At the top of a lubricator's sight dome, this piece works with a needle to meter oil and let it fall in countable drops, at up to 15 bar. Heights count from the top of an 8 mm sight tube with a 5.5 mm bore, which it plugs: oil rises outside the tube, and the dome's 10.3 mm bore, sealed by an 8 x 1.5 mm O-ring, ends at 10.5 mm under a lip with an 8.2 mm hexagonal hole 1.5 mm deep. The needle has a pin tapering from 1.99 to 1.88 mm over 2.2 mm, an M4 x 0.5 thread and a 4.9 mm shank with a 3 x 1.2 mm O-ring below a 3.5 mm neck; shut, the pin's thick end is at 0.5 mm and the shank's top at 10.2 mm, and it must lift 2 mm but never come out (50,000 a year).

To keep the needle in, a thin rim is rolled inwards after the needle is screwed home. Its opening shrinks to 3.8 mm, which passes the neck but stops the 4.9 mm shank after 2 mm. That cold forming is why the insert is turned from ductile C260 brass.

Oil passes a 9.4 mm waist, enters by a 1.2 mm cross hole and meets the needle at a 2 mm orifice. The orifice is 3 mm long, and at full lift 0.2 mm of the pin is still inside it, so metering never stops. Below, a 2.6 mm nozzle hangs 3 mm beyond the spigot and 1.45 mm clear of the tube's wall, so drops fall free instead of running down it. The 6 mm spigot stretches the 5.5 mm tube and grips.

Pressure pushes the insert up with 1.5 × 83 = 125 N, taken by the shoulder round its 8 mm hexagon; the hexagon stops it turning with the needle. The O-ring groove's 8 mm root squeezes the cord by 23%.

The model, in CadQuery:

```python
"""Drip insert. Its rim is rolled in over the needle's shoulder, which then can't be screwed out."""

from math import cos, radians
import cadquery as cq

EDGE = 0.3
LEAD_IN = 0.8
GLAND = 1.15
SEAL_GROOVE_W = 2
DISC_TOP = 25.5
DOME_H = 26.5
DOME_BORE, DOME_LIP = 10.3, 1.5
INSERT_Z, INSERT_D, INSERT_WAIST_D, INSERT_STEP, INSERT_SEAL_Z, NOZZLE_D, NOZZLE_L = 40, 10.1, 9.4, 4.5, 8.7, 2.6, 6
INSERT_AF, NEEDLE_BORE, NEEDLE_BORE_L, OIL_HOLE_D, OIL_HOLE_Z, NOZZLE_BORE = 8, 5, 5.2, 1.2, 1.6, 1.6
ROLLED_D, ROLLED_BORE, ROLLED_T, ROLLED_Z, UNROLLED_H = 6, 3.8, 0.5, 12.2, 13.2  # the rim that keeps the needle in
ORIFICE_D = 2
ORIFICE_Z = 0.5
ORIFICE_L = 3
INSERT_H = DISC_TOP + DOME_H - INSERT_Z
NEEDLE_THREAD = 4
NEEDLE_PITCH = 0.5
INSERT_THREAD_END = 1.4
SIGHT_SPIGOT_D = 6
SIGHT_SPIGOT_L = 3


def sight_spigot(way):
    """What each end of the sight tube is pushed onto, from its tip."""
    r = SIGHT_SPIGOT_D / 2
    return [(r - EDGE, way * SIGHT_SPIGOT_L), (r, way * (SIGHT_SPIGOT_L - LEAD_IN)), (r, 0)]


def insert_profile():
    """The drip insert's outside, from the nozzle to the rim."""
    return [(NOZZLE_D / 2, -NOZZLE_L), (NOZZLE_D / 2, -SIGHT_SPIGOT_L), *sight_spigot(-1), (INSERT_WAIST_D / 2, 0),
            (INSERT_WAIST_D / 2, INSERT_STEP), (INSERT_D / 2, INSERT_STEP), (INSERT_D / 2, INSERT_H)]


rolled = True

r, bore, top = ROLLED_D / 2, NEEDLE_BORE / 2, ROLLED_Z + ROLLED_T
rim = cq.Workplane("XZ").moveTo(bore, INSERT_H).lineTo(r, INSERT_H)
if rolled:
    rim = (
        rim.lineTo(r, top - EDGE)
        .tangentArcPoint((r - EDGE, top), relative=False)
        .lineTo(ROLLED_BORE / 2, top)
        .lineTo(ROLLED_BORE / 2, ROLLED_Z)
        .lineTo(bore, ROLLED_Z)
    )
else:
    rim = rim.lineTo(r, UNROLLED_H).lineTo(bore + EDGE, UNROLLED_H).lineTo(bore, UNROLLED_H - EDGE)
rim = rim.close().revolve(360, (0, 0), (0, 1))

drip_insert = (
    cq.Workplane("XZ")
    .polyline([(0, -NOZZLE_L), *insert_profile(), (0, INSERT_H)])
    .close()
    .revolve(360, (0, 0), (0, 1))
)
seal_groove = (
    cq.Workplane("XY", origin=(0, 0, INSERT_SEAL_Z - SEAL_GROOVE_W / 2))
    .circle(DOME_BORE / 2)
    .circle(DOME_BORE / 2 - GLAND)
    .extrude(SEAL_GROOVE_W)
)
around_hexagon = (
    cq.Workplane("XY", origin=(0, 0, INSERT_H))
    .circle(INSERT_D)
    .polygon(6, INSERT_AF / cos(radians(30)))
    .extrude(-DOME_LIP)
)
drip_insert = drip_insert.cut(seal_groove).cut(around_hexagon)

for d, floor in ((NEEDLE_BORE, INSERT_H - NEEDLE_BORE_L), (NEEDLE_THREAD, INSERT_THREAD_END), (NEEDLE_THREAD - NEEDLE_PITCH, ORIFICE_Z),
                 (ORIFICE_D, ORIFICE_Z - ORIFICE_L), (NOZZLE_BORE, -NOZZLE_L)):
    drip_insert = drip_insert.cut(cq.Workplane("XY", origin=(0, 0, floor)).circle(d / 2).extrude(INSERT_H - floor))

oil_hole = cq.Workplane("YZ", origin=(0, 0, OIL_HOLE_Z)).circle(OIL_HOLE_D / 2).extrude(INSERT_D)

result = drip_insert.cut(oil_hole).union(rim)
```
